Last spur gear of a small drive; it turns the output shaft.
- Datum: the shaft's shoulder, facing up. Above it the shaft is 2 mm across, knurled for the first 3 mm.
- Mating pinion: acetal, 10 teeth, module 0.5, 20°, shifted outward by 0.3 module, on an axis 12.5 mm away. Its teeth are full from -0.8 to +3.0.
- Reduction needed: 4:1.
- Below: a fixed bearing boss with its top at -0.4, on which the gear rests when the robot is lifted. The pinion's own large wheel ends at -0.8.
- Above: a fixed boss at +5.0.
- Torque: 24 mN·m rated, 121 mN·m in a jam. Speed up to about 280 rpm, either way up, greased.
- It is pressed on from above, without keys. Yearly need: 200,000.

Four to one on a 10-tooth pinion gives 40 teeth. The pinion is shifted outward, so these are shifted inward by the same 0.3 module, which keeps the 12.5 mm centre distance. The tip is 20.7 mm across.

In a jam the teeth carry 121/10 = 12 N. PA6 is tough enough for that and pairs well with the acetal pinion. A moulded gear comes out finished, bore included.

The face is 2.5 mm wide, within the pinion's full teeth. Between rim and hub the web is thinned to 1.4 mm from above, which avoids a thick disc that would sink and warp. The underside stays flat, to seat on the shoulder and rest on the boss.

A hub about 5 mm across makes the bore 4.5 mm long, so it grips the knurl to its upper end: 2.7 of its 3 mm, as the lead-in takes the first 0.3 mm. At 1.92 mm it is a press fit, and 0.5 mm stays free above the hub.

The part in CadQuery (millimetres):

```python
"""Output gear."""

from math import acos, cos, pi, radians, sin, tan
import cadquery as cq

DRAFT = 1.0
LEAD_IN = 0.3
MODULE, PRESSURE, SHIFT, THINNING = 0.5, 20, 0.3, 0.05
WHEEL_TEETH = 40
PRESS_D = 1.92
FACE, GEAR_WEB, HUB_D = 2.5, 1.4, 4.6
OUTPUT_Z = 37.8
OUTPUT_HUB_Z = 42.3


def involute(angle):
    return tan(angle) - angle


def toothed(count, flank, first):
    """A wheel's outline from one flank: (radius, half the tooth's angle) at its root, foot, middle and tip."""
    def spot(k, side, radius, half):
        angle = first + 2 * pi * k / count + side * half
        return radius * cos(angle), radius * sin(angle)

    wheel = cq.Workplane("XY").moveTo(*spot(0, -1, *flank[0]))
    for k in range(count):
        left, right = ([spot(k, side, *point) for point in flank] for side in (-1, 1))
        if k > 0:
            wheel = wheel.lineTo(*left[0])
        wheel = (
            wheel.lineTo(*left[1])
            .threePointArc(left[2], left[3])
            .lineTo(*right[3])
            .threePointArc(right[2], right[1])
            .lineTo(*right[0])
        )
    return wheel.close()


def spur(count):
    """Involute teeth: a wheel is shifted inward and has a gap on +x."""
    shift, pressure = -SHIFT, radians(PRESSURE)
    pitch = MODULE * count / 2
    base, root, tip = pitch * cos(pressure), pitch - MODULE * (1.25 - shift), pitch + MODULE * (1 + shift)
    foot = max(base, root)
    at_base = (pi / 2 + 2 * shift * tan(pressure) - THINNING / MODULE) / count + involute(pressure)
    flank = [(r, at_base - involute(acos(base / r))) for r in (foot, 0.55 * foot + 0.45 * tip, tip)]
    return toothed(count, [(root, at_base)] + flank, pi / count)


def spur_wheel():
    """A 40-tooth rim on a thinner web."""
    groove = (
        cq.Workplane("XZ")
        .polyline([(3.8, FACE), (3.9, GEAR_WEB), (7.7, GEAR_WEB), (7.8, FACE)])
        .close()
        .revolve(360, (0, 0, 0), (0, 1, 0))
    )
    return spur(WHEEL_TEETH).extrude(FACE).cut(groove)


def make_output_gear():
    hub = (
        cq.Workplane("XY", origin=(0, 0, FACE))
        .circle((HUB_D + 0.4) / 2)
        .extrude(OUTPUT_HUB_Z - OUTPUT_Z - FACE, taper=DRAFT)
    )
    gear = spur_wheel().union(hub).faces(">Z").workplane(origin=(0, 0, 0)).hole(PRESS_D)
    # lead-in at the bottom of the bore
    return (
        gear.faces("<Z")
        .edges(cq.selectors.NearestToPointSelector((0, 0, 0)))
        .chamfer(LEAD_IN)
    )


result = make_output_gear()
```
